This cover closes one end of a gas meter's aluminium case, carries the cable socket and keeps the main board from lifting; 3,000 a year. From the pipe's axis and the case's end face, the case is 43 mm wide and reaches from z −20 to 56, with 2 mm side and front walls and M3 holes at y ±15, z −13.5 and 36; a Ø28 pipe collar ends 3 mm outside, and the board's end is 2 mm inside, its top at z 47.4, free at y ±14.5. The socket, at z 36, has a Ø18 shoulder, a Ø15 neck 7 mm long with flats 13 mm apart, and a 2.5 mm nut, and its plug may be pushed sideways with 100 N, 6.5 mm out.

Socket seat, board stop and cover are one PC-ABS moulding, with 1° of draft and no undercuts.

The plate is 2.5 mm thick, so the pipe's collar stands 0.5 mm proud and a deep fitting stops on steel, not on plastic. A Ø28.8 hole clears the collar. Three lips, 2 mm high, centre the cap inside the walls with 0.3 mm play.

The push on the plug gives 100 × 6.5 = 650 Nmm at the seat. A boss thickens the seat to 4 mm; with the 2.5 mm nut that uses 6.5 of the neck's 7 mm. A rib 7 mm deep crosses the cap at z 22 and stiffens it. The hole has flats 13.2 mm apart, so the socket cannot turn.

Two wedges at y ±14.5 reach 4 mm inwards. Their sloping undersides meet the board's top edge 2 mm inside and press it down as it is pushed home. The four countersinks leave 0.8 mm of plastic, the cap's thinnest place.

CAD program (CadQuery, mm):

```python
"""Outlet cap. X is the brief's y and Y its z, both from the pipe's axis; Z points out of the case, from its end face."""

import math
import cadquery as cq

DRAFT = 1
ROOT_R = 0.3
M3, M4 = 3, 4
CLEAR = {M3: 3.4, M4: 4.5}
SINK = {M3: 6.8, M4: 9}
WIDTH = 43
WALL = 2
FACE_Z, BACK_Z = 56, -20  # the pipe's depth in the housing
DEPTH, MID_Z = FACE_Z - BACK_Z, (FACE_Z + BACK_Z) / 2
RIB_R = 0.4
CHANNEL_Y, CHANNEL_Z = 15, (-13.5, 36)
CHANNELS = [(side * CHANNEL_Y, z) for side in (-1, 1) for z in CHANNEL_Z]
CAP_T, CAP_INSET, CAP_R, CAP_EDGE, CAP_PLAY = 2.5, 1, 1.5, 0.6, 0.8
LIP_T, LIP_H, LIP_L, LIP_Z, LIP_PLAY = 1.4, 2, 22, 19.5, 0.3
LIP_INSET = WALL + LIP_PLAY + LIP_T / 2
BOSS_D, BOSS_FACE_D, BOSS_H, BRACE_Z, BRACE_H = 23, 20, 1.5, 22, 7  # they stiffen the socket's seat
WEDGE_Y, WEDGE_H, WEDGE_TIP, WEDGE_SLOPE = 14.5, 4, 1, math.tan(math.radians(30))  # they hold the main board down
MAT_T = 1.5
PLUNGER_H = 0.8
MAT_Z = FACE_Z - WALL - MAT_T
SWITCH_H = 4.3
BOARD_GAP = 2
BOARD_Z = MAT_Z - PLUNGER_H - SWITCH_H  # the side that carries switches and display
COLLAR_D = 28
SOCKET_Z = CHANNEL_Z[1]
SOCKET_D = 18
NECK_D = 15
NECK_FLATS = 13
NECK_PLAY = 0.2


def wedge_width(depth):
    return WEDGE_TIP + 2 * (WEDGE_H - depth) * WEDGE_SLOPE


def rounded_rect(width, height, radius):
    return cq.Sketch().rect(width, height).vertices().fillet(radius)


socket = True

cap = (
    cq.Workplane("XY", origin=(0, MID_Z, 0))
    .placeSketch(rounded_rect(WIDTH - 2 * CAP_INSET, DEPTH - CAP_INSET, CAP_R))
    .extrude(CAP_T, taper=DRAFT)
    .faces(">Z")
    .edges()
    .fillet(CAP_EDGE)
)
lip_x = WIDTH / 2 - LIP_INSET
lips = (
    cq.Workplane("XY")
    .pushPoints([(0, FACE_Z - LIP_INSET)])
    .slot2D(LIP_L, LIP_T)
    .pushPoints([(-lip_x, LIP_Z), (lip_x, LIP_Z)])
    .slot2D(LIP_L, LIP_T, 90)
    .extrude(-LIP_H, taper=DRAFT)
)
cap = cap.union(lips)
if socket:
    boss = cq.Solid.makeCone(BOSS_FACE_D / 2, BOSS_D / 2, BOSS_H, cq.Vector(0, SOCKET_Z, -BOSS_H))
    brace = (
        cq.Workplane("XY", origin=(0, BRACE_Z, 0))
        .slot2D(2 * lip_x - 2 * ROOT_R + LIP_T, LIP_T)
        .extrude(-BRACE_H, taper=DRAFT)
    )
    cap = cap.union(cq.Workplane(obj=boss)).union(brace)
    wedge_root = rounded_rect(LIP_T, wedge_width(0), RIB_R)
    wedge_tip = rounded_rect(LIP_T - 0.2, wedge_width(WEDGE_H), RIB_R)
    for side in (-1, 1):
        wedge = (
            cq.Workplane("XY")
            .placeSketch(wedge_root, wedge_tip.moved(cq.Location(cq.Vector(0, 0, -WEDGE_H))))
            .loft()
            .translate((side * WEDGE_Y, BOARD_Z + wedge_width(BOARD_GAP) / 2, 0))
        )
        cap = cap.union(wedge)

# the roots of everything that stands on the inner face
roots = cq.selectors.BoxSelector(
    (-WIDTH / 2 + WALL, BACK_Z + WALL, -0.1),
    (WIDTH / 2 - WALL, FACE_Z - WALL, 0.1),
    boundingbox=True,
)
cap = cap.edges(roots).fillet(ROOT_R)

cap = (
    cap.faces(">Z")
    .workplane(origin=(0, 0, CAP_T))
    .hole(COLLAR_D + CAP_PLAY)
    .pushPoints(CHANNELS)
    .cskHole(CLEAR[M3], SINK[M3], 90)
)
if socket:
    # the flats keep the socket from turning
    neck = (
        cq.Sketch()
        .circle((NECK_D + NECK_PLAY) / 2)
        .rect(NECK_FLATS + NECK_PLAY, SOCKET_D, mode="i")
    )
    cap = cap.cut(
        cq.Workplane("XY", origin=(0, SOCKET_Z, 0)).placeSketch(neck).extrude(CAP_T, both=True)
    )

result = cap
```
